A breaker truck is steered by hand, rear end first, between two channel rails. Two small lugs guide it in before the wheels arrive. This part is the crosspiece that carries them.

Datum: centre line for x, the front face of the tray's rear flange for y (rearward), the wheels' running surface for z.

- Tray flange: 5 mm thick, lower edge at z = 8, reaching x = ±547.
- Lugs: 12 mm high, 25 mm long, inner faces at x = ±560, from y = 25 to 50 and z = 11 to 23.
- Screw steady: underside at z = 9, within x = ±45, y = 5 to 20.
- Wheels: inner faces at x = ±574.

The truck weighs up to 350 kg. To slide it sideways on steel rails takes about 350 x 9.81 x 0.15 = 515 N, and one lug may have to do it. Indoor use, 800 a year.

There are only 8 mm between the tray's flange and the running surface, and the screw's steady hangs just above, so the crosspiece has to be a flat strip. I chose S235 sheet, 3 mm thick and 50 mm deep. It leaves 5 mm underneath and 1 mm below the steady.

The strip is 1,120 mm long over its ends, which are folded up to 21 mm overall. With a 3 mm inside radius, each end has 15 mm of flat height, enough for a 12 mm lug to lie fully against it. The 50 mm depth carries the lugs out to y = 50, well ahead of the wheels.

A lug's 515 N acts 10.5 mm above the middle of the strip. Over its 50 mm depth that bends it with 515 x 10.5 / 75 = 72 MPa. The push itself runs lengthwise along the strip.

It is laser cut and folded, welded under the flange and plated with the tray.

The part in build123d (millimetres):

```python
"""Carriage sill. Here z = 0 is the strip's upper face, 8 mm above the wheels' running surface; x and y count as in the brief."""

from math import acos, atan2, cos, degrees, radians, sin, tan
from build123d import *

def pol(centre, radius, angle):
    return (centre[0] + radius * cos(radians(angle)), centre[1] + radius * sin(radians(angle)))


def heading(a, b):
    return degrees(atan2(b[1] - a[1], b[0] - a[0]))


CARRIAGE_W = 1120
SILL_D = 50
SILL_T = 3
SILL_H = 18


def outline(*corners):
    """A face through corners (u, v), or (u, v, radius) where the corner is rounded."""
    if sum(a[0] * b[1] - b[0] * a[1] for a, b in zip(corners, corners[1:] + corners[:1])) < 0:
        corners = corners[::-1]
    runs = []
    for before, corner, after in zip(corners[-1:] + corners[:-1], corners, corners[1:] + corners[:1]):
        at = Vector(corner[:2])
        if len(corner) == 2:
            runs.append((at,))
            continue
        back, on = (Vector(before[:2]) - at).normalized(), (Vector(after[:2]) - at).normalized()
        half, radius = acos(back.dot(on)) / 2, corner[2]
        runs.append((at + back * radius / tan(half), at + (back + on).normalized() * (radius / sin(half) - radius), at + on * radius / tan(half)))
    edges = []
    for run, following in zip(runs, runs[1:] + runs[:1]):
        if len(run) == 3:
            edges.append(Edge.make_three_point_arc(*run))
        if (following[0] - run[-1]).length > 1e-6:
            edges.append(Edge.make_line(run[-1], following[0]))
    return Face(Wire(edges))


def folded(path, thickness, radius):
    """The section of a sheet whose middle line is folded along path, with that inside radius."""
    ways = [heading(a, b) for a, b in zip(path, path[1:])]
    faces = {1: [], -1: []}
    for point, before, after in zip(path, ways[:1] + ways, ways + ways[-1:]):
        bend = (after - before + 180) % 360 - 180
        for hand, corners in faces.items():
            corner = pol(point, thickness / 2 / cos(radians(bend / 2)), before + bend / 2 + 90 * hand)
            corners.append((*corner, radius + thickness * (bend * hand < 0)) if abs(bend) > 1e-6 else corner)
    return outline(*faces[1], *faces[-1][::-1])


def slab(sketch, z0, z1, mode=Mode.ADD, on=Plane.XY):
    """Extrudes a sketch from z0 to z1 above the plane."""
    extrude(on.offset(z0) * sketch, amount=z1 - z0, dir=on.z_dir, mode=mode)


x = CARRIAGE_W / 2 - SILL_T / 2
with BuildPart() as p:
    slab(folded([(-x, SILL_H), (-x, -SILL_T / 2), (x, -SILL_T / 2), (x, SILL_H)], SILL_T, SILL_T), -SILL_D, 0, on=Plane.XZ)

result = p.part
```
